- Keeps a robot's wheel on the end of its 50 mm shaft.
- The datum is the shaft's end face, which has an M12 thread in its middle.
- The seat to be held lies 0.5 mm beyond the datum. On two wheels it is the hub's own floor, round a 50 mm bore with a keyway 14 mm wide that reaches 28.8 mm from the axis. On the other two it is a sealed ball bearing's inner ring, and the outer ring, which turns together with the seal, begins at about 61 mm diameter.
- Room: a recess 72 mm in diameter and 16 mm deep from the seat, closed by a cap. A pair of lock washers (2 mm) and a bolt head (7.5 mm) must fit in it too.
- Side force on the wheel in curves: about 500 N, either way.
- Sealed from the sludge, but damp.
- 80 a year.

One washer should serve both kinds of wheel. The bearing decides its diameter, which is 55 mm. Centred, a 60 mm disc would clear the outer ring by 0.5 mm, but the bolt has 0.5 mm of play in the hole, so the disc could sink until it rubs on the turning ring; it would also lie over the seal. The 55 mm disc leaves at least 2.5 mm to the outer ring, even when it has sunk. On the keyed wheels a 55 mm disc overlaps the 50 mm bore by 2.5 mm, except at the keyway, where a gap does no harm.

It is 5 mm thick. With the lock washers and the bolt head the stack is 14.5 mm high, which leaves 1.5 mm in the recess. The seat stands 0.5 mm proud of the shaft, so the bolt clamps the wheel before the disc meets the shaft's end. At its usual torque a stainless M12 bolt pulls with about 25 kN, and the disc bends for good at 10 to 15 kN, so it dishes until the shaft stops it after that half millimetre. It still presses on the seat with over 10 kN, against a side force of 500 N.

The hole is 13 mm, the close clearance for M12; the usual 13.5 mm would let the disc sink further. A flat disc with one hole is laser-cut from stainless 316 plate, then tumbled, so that no burr sits under the bearing ring.

The part in CadQuery (millimetres):

```python
"""Wheel retainer. z = 0 is the face on the seat, 0.5 mm beyond the shaft's end; +z points away from the shaft."""

import cadquery as cq

RETAINER_D = 55  # stays clear of the bearing's turning outer ring, even off centre
RETAINER_T = 5
CLEAR = {3: 3.2, 4: 4.5, 5: 5.5, 6: 6.6, 8: 9, 10: 11, 12: 13, 16: 17.5}

washer = (
    cq.Workplane("XY")
    .circle(RETAINER_D / 2)
    .circle(CLEAR[12] / 2)
    .extrude(RETAINER_T)
)

result = washer
```
